This small gear makes the last and heaviest mesh of a micro servo. It also carries the wheel that drives it, and both run free on a fixed, hardened 1.2 pin.

With z = 0 at the top of the gear below, in mm:

- Carried wheel: z 0.17 to 1.67, put on from below. Its hole is a hexagon, 2.58 across flats, with 0.2 corner radii. It brings 0.16 N m and must not turn on this part.
- Driven wheel: 32 teeth, module 0.3, 25 degrees, shift -0.55, tips 9.9, z 1.97 to 5.57, centres 6.15. Reduction 32:9, tooth force 108 N.
- Housing boss above: z 5.79.
- Housing wall: 2.4 from the pin's axis.

Greased, reversing, stalls rare. The bore must be true to the teeth within 0.04. Plan for 100,000 a year.

A tooth force of 108 N on module 0.3 calls for hard steel. The part is metal injection moulded in 16MnCr5, reamed to 1.22 mm and case-hardened. Moulding also forms the hexagon and teeth that meet end to end, where a hob would need room to run out.

The hexagon is 2.6 mm across flats, 0.02 mm tight in the wheel. Its sharp corners cut into the hole's round ones. The teeth are 3.52 mm across and overhang the hexagon's 3.0 mm corners, so they stop the wheel as it is pressed on.

There are 9 teeth, shifted by 0.55. Over the mesh's 3.6 mm the load is 108 / (3.6 x 0.3) = 100 MPa before the form factor. The root circle of 2.25 mm clears the driven wheel's tips by 0.075 mm and leaves a rim of 0.51 mm.

A 2.2 mm collar, 0.1 mm high, takes the thrust. End play is 0.14 mm.

CAD program (CadQuery, mm):

```python
"""Third pinion. Above the hexagon that its wheel is pressed on; z = 0 is the wheel's underside."""

from math import acos, cos, degrees, pi, radians, sin, tan
import cadquery as cq

COARSE, COARSE_ANGLE, COARSE_SHIFT, COARSE_BACKLASH = 0.3, 25, 0.55, 0.02  # off the steel pinion, so that the aluminium wheel keeps its full tooth
PINION_TEETH = 9
WHEEL_TEETH = 32
PINION_D = 3.52
WHEEL_D = 9.9
ROOT_ROUNDING = 0.3  # of the module
ROOT_ROOM = 0.05
OUTPUT_ROOT_ROOM = COARSE / 4  # the last mesh has the least play in its bores, and the third pinion the rim to spare
FINE_W, THIRD_W, OUTPUT_W = 0.6, 1.5, 3.6  # face widths of the wheels
FIRST_Z, WHEEL_GAP, OUTPUT_GAP, PINION_OVER = 15.5, 0.4, 0.3, 0.15
SECOND_Z = FIRST_Z + FINE_W + WHEEL_GAP  # the wheels' undersides
THIRD_Z = SECOND_Z + FINE_W + WHEEL_GAP
OUTPUT_Z = THIRD_Z + THIRD_W + OUTPUT_GAP
OUTPUT_TOP = OUTPUT_Z + OUTPUT_W
THIRD_TOP = OUTPUT_TOP + PINION_OVER
RUNNING = 0.02
THRUST_D, THRUST_H = 2.2, 0.1  # the collar that each gear on the pin stands on
HUB_AF = 2.6
EDGE_BREAK = 0.1
PIN_D = 1.2


def level(z):
    return cq.Workplane("XY", origin=(0, 0, z))


def polar(r, angle):
    return r * cos(radians(angle)), r * sin(radians(angle))


def gear(plane, module, angle, teeth, shift, tip_d, root_d, backlash=0.0):
    """An involute spur gear with round roots, one tooth on +X; each flank is two arcs."""
    alpha, pitch, tip_r, root_r = radians(angle), 360 / teeth, tip_d / 2, root_d / 2
    base_r = module * teeth / 2 * cos(alpha)
    foot_r = max(base_r, root_r + ROOT_ROUNDING * module)
    flank = [foot_r + (tip_r - foot_r) * share for share in (0, 0.1, 0.3, 0.6, 1)]

    def edge(r, tooth, side):
        pressure = acos(min(base_r / r, 1))
        half = (pi / 2 + 2 * shift * tan(alpha) - backlash / module) / teeth + (tan(alpha) - alpha) - (tan(pressure) - pressure)
        return polar(r, tooth * pitch + side * degrees(half))

    outline = []
    for k in range(teeth):
        outline += [*(edge(r, k, -1) for r in flank), polar(tip_r, k * pitch), *(edge(r, k, 1) for r in reversed(flank)), polar(root_r, (k + 0.5) * pitch)]
    outline.append(outline[0])
    profile = plane.moveTo(*outline[0])
    for k in range(0, len(outline) - 1, 2):
        profile = profile.threePointArc(outline[k + 1], outline[k + 2])
    return profile.close()


def pinion_root_d(module, teeth, wheel_teeth, root_room=ROOT_ROOM):
    """No deeper than the wheel's tips need, which leaves the most rim round the bore."""
    return module * (teeth + wheel_teeth) - WHEEL_D - 2 * root_room


def pinion_teeth(plane, root_room=ROOT_ROOM):
    return gear(plane, COARSE, COARSE_ANGLE, PINION_TEETH, COARSE_SHIFT, PINION_D, pinion_root_d(COARSE, PINION_TEETH, WHEEL_TEETH, root_room), COARSE_BACKLASH)


def running_bore(d, bottom, top):
    """A gear's bore, with a lead-in at each end."""
    return (
        cq.Workplane("XZ")
        .polyline([(0, bottom), (d / 2 + EDGE_BREAK, bottom), (d / 2, bottom + EDGE_BREAK), (d / 2, top - EDGE_BREAK), (d / 2 + EDGE_BREAK, top), (0, top)])
        .close()
        .revolve(360, (0, 0, 0), (0, 1, 0))
    )


top = THIRD_TOP - THIRD_Z
result = (
    cq.Workplane("XY")
    .polygon(6, HUB_AF / cos(pi / 6))
    .extrude(THIRD_W)
    .faces("<Z")
    .edges()
    .chamfer(EDGE_BREAK)
    .union(level(-THRUST_H).circle(THRUST_D / 2).extrude(THRUST_H))
    .union(pinion_teeth(level(THIRD_W), OUTPUT_ROOT_ROOM).extrude(top - THIRD_W))
    .cut(running_bore(PIN_D + RUNNING, -THRUST_H, top))
)
```
